We need a single blade for a two-blade drone rotor that turns clockwise, seen from above. It must swing freely on its pivot, so that it folds for packing and gives way when it hits something.

The datum is the pivot axis, with z 0 on the motor's top face. The pivot is 5 mm from the rotor's centre, and the second blade's pivot is opposite, 10 mm away. The blade turns on a screw with a shoulder 2.8 mm across and 2.5 mm high, under a head 4.8 mm across and 0.9 mm high.

Two blades together must lift 0.43 N at 7,600 rpm and 0.8 N at 10,400 rpm, within a peak motor torque of 0.0095 N·m. The nearest rotor's centre is 170 mm away. Owners fly over grass and paving, and replace blades themselves. Yearly need: 400,000.

Lift sets the length. With the tip 64 mm from the pivot the rotor is 138 mm across, and at a thrust coefficient of 0.06 it gives the 0.43 N asked at 7,600 rpm. Neighbouring discs stay about 32 mm apart.

The chord is widest, 18.2 mm, at 21 mm from the pivot. Pitch falls from 16° there to 7° at the tip, because the tip moves faster. Thickness falls from 1.15 to 0.7 mm over the same length, which keeps weight near the pivot.

I choose moulded PA6, as it bends in a strike. Beyond the root the edges are 0.4 mm thick, so that they fill.

The eye is 6.8 mm across with a 3 mm bore. A blade of about 0.9 g, centred some 33 mm from the rotor's axis, pulls with roughly 35 N at 10,400 rpm; over 8.4 mm² beside the bore that is 4 MPa. The screw head sits in a recess with 0.3 mm of end play, so tightening the screw never clamps the blade.

The model, in build123d:

```python
"""Clockwise blade."""

import math
from functools import cache
from build123d import *

SIDES = (1, -1)
DRAFT = 1
PLAY = 0.1  # a side, between the bore and the screw's shoulder
EYE_D, EYE_H, END_PLAY = 6.8, 3.1, 0.15
BLADE_HEAD_D = 4.8
SHOULDER_D = 2.8
SHOULDER_H = 2.5
BLADE = [(1, 2.7, 2.4, 1.55, 0, 2.1), (4.5, 4.3, 3.1, 1.75, 7, 1.8), (8, 5.9, 4.7, 1.95, 13, 1.45), (14, 7.7, 7.9, 2.4, 16, 1.25), (21, 8.1, 9.4, 2.6, 16, 1.15), (30, 8.1, 8.9, 2.85, 14, 1.05),
         (40, 7.5, 8, 3.1, 11.5, 0.95), (50, 6.3, 6.6, 3.35, 9.5, 0.85), (57, 5.1, 5.1, 3.5, 8, 0.8), (61.5, 4.1, 3.5, 3.6, 7, 0.75), (64, 3, 0.8, 3.65, 7, 0.7)]
BLADE_EDGE = 0.4


def post(at, d, z0, z1, draft=DRAFT):
    """A round post or hole, d across at z0, narrowing to z1."""
    plane, height = Plane((at[0], at[1], z0), x_dir=(0, 1, 0), z_dir=(0, 0, z1 - z0)), abs(z1 - z0)
    return Solid.make_cone(d / 2, d / 2 - height * math.tan(math.radians(draft)), height, plane) if draft else Solid.make_cylinder(d / 2, height, plane)


def cut(shapes):
    add(shapes, mode=Mode.SUBTRACT)


def blade_chord(row):
    """Leading edge, middle and trailing edge of a section's mean line; the leading edge is toward -x."""
    y, lead, trail, z, pitch, _ = row
    slope = math.tan(math.radians(pitch))
    nose, tail = Vector(-lead, y, z + lead * slope), Vector(trail, y, z - trail * slope)
    return nose, nose + (tail - nose) * 0.42 + Vector(0, 0, 0.035 * (lead + trail) * min(pitch / 16, 1)), tail


def blade_section(row):
    nose, middle, tail = blade_chord(row)
    half = Vector(0, 0, row[5] / 2)
    edge = Vector(0, 0, max(BLADE_EDGE, 1.9 * (row[5] - 1.3)) / 2)
    upper, lower = (Edge.make_spline([nose + edge * side, middle + half * side, tail + edge * side], parameters=[0, 0.42, 1]) for side in SIDES)
    return Wire([upper, Edge.make_line(tail + edge, tail - edge), lower, Edge.make_line(nose - edge, nose + edge)])


@cache
def make_anticlockwise_blade():
    """Along +y from its eye, which stands on z = 0."""
    with BuildPart() as blade:
        add(Solid.make_loft([blade_section(row) for row in BLADE]))
        add(post((0, 0), EYE_D, 0, EYE_H, 0))
        cut(post((0, 0), BLADE_HEAD_D + 0.5, EYE_H, SHOULDER_H - 2 * END_PLAY, 0))
        cut(post((0, 0), SHOULDER_D + 2 * PLAY, 0, EYE_H, 0))
    return blade.part


part = make_anticlockwise_blade()

with BuildPart() as other:
    add(part.mirror(Plane.YZ))

result = other.part
```
